The tail of a robot mower has a fixed body above and a sliding bumper below. A flexible-looking link has to bridge the seam at two places, 3,000 pieces a year. It must not hinder the bumper, which slides 12.5 mm forward in a knock.

Datum: the screw axis and the seat on the body. The seat faces down and is a 9.5 mm boss with a 3.9 mm pilot hole. The visible face should meet the skin at both ends and arch out over the seam between them, through three points, given as distance behind the axis and below the seat: 27/1, 42/25 and 47/51 mm. Body and bumper both have slots there, at least 19 mm wide. The bumper's slot is open fore and aft, and its floor lies 62 mm below the seat. The link sees sun, rain, grass and the hose, and carries no load.

Fixing the link at both ends would make the bumper bend it in every knock. I screw it to the body only and let its lower end lie free in the bumper's slot.

EPDM stands sun and water, and gives way if someone catches it. The section is the same across the whole width, so the piece is compression moulded lying on its side in a simple two-part mould. One pin forms the screw hole.

- Width is 18 mm, which leaves at least 0.5 mm at each side of the slots.
- The bow is 6.3 to 7.1 mm thick and follows the three points. Eleven half-round grooves of 1.1 mm radius give it its ribbed look.
- A 5 mm thick tab reaches 8 mm past the screw, with a 5.4 mm hole.
- The lower end hooks inward behind the skin and stops 57 mm below the seat, 5 mm above the slot's floor.

CAD program (CadQuery, mm):

```python
"""Inner bumper link. x points forward, y up and z across the mower; the origin lies at the seat's height, 27 mm behind the screw axis."""

import cadquery as cq

LINK_W = 18
LINKS = {"inner": (136, 346, 271, ((-259, 332), (-274, 308), (-279, 282))),  # in the whole mower's coordinates (x right, y forward from the axle, z up from the ground): x, slot's top, slot's foot, the link's bow (y, z)
         "outer": (304, 352, 278, ((-207, 337), (-229, 315), (-244, 288)))}
LINK_T, LINK_TAB, LINK_RIBS = 6, 27, 11
BIG = (4.8, 3.8, 9.5, 5.4)

kind = "inner"

top, middle, foot = [(y - LINKS[kind][3][0][0], z - LINKS[kind][3][0][1] - 1) for y, z in LINKS[kind][3]]
bow = cq.Edge.makeThreePointArc(cq.Vector(*top), cq.Vector(*middle), cq.Vector(*foot))
link = (
    cq.Workplane("XY")
    .moveTo(*top)
    .threePointArc(middle, foot)
    .lineTo(foot[0] + 9, foot[1] - 6)
    .lineTo(foot[0] + 15, foot[1] - 2)
    .lineTo(foot[0] + LINK_T + 1, foot[1] + 4)
    .threePointArc((middle[0] + LINK_T, middle[1] - 2), (top[0] + LINK_T, -5))
    .lineTo(LINK_TAB + 8, -5)
    .lineTo(LINK_TAB + 8, 0)
    .lineTo(1, 0)
    .close()
    .extrude(LINK_W / 2, both=True)
)
grooves = (
    cq.Workplane("XY")
    .pushPoints(bow.positions([(k + 1) / (LINK_RIBS + 1) for k in range(LINK_RIBS)]))
    .circle(1.1)
    .extrude(LINK_W / 2, both=True)
)
screw_hole = cq.Workplane("XZ", origin=(LINK_TAB, 1, 0)).circle(BIG[3] / 2).extrude(7)

result = link.cut(grooves).cut(screw_hole)
```
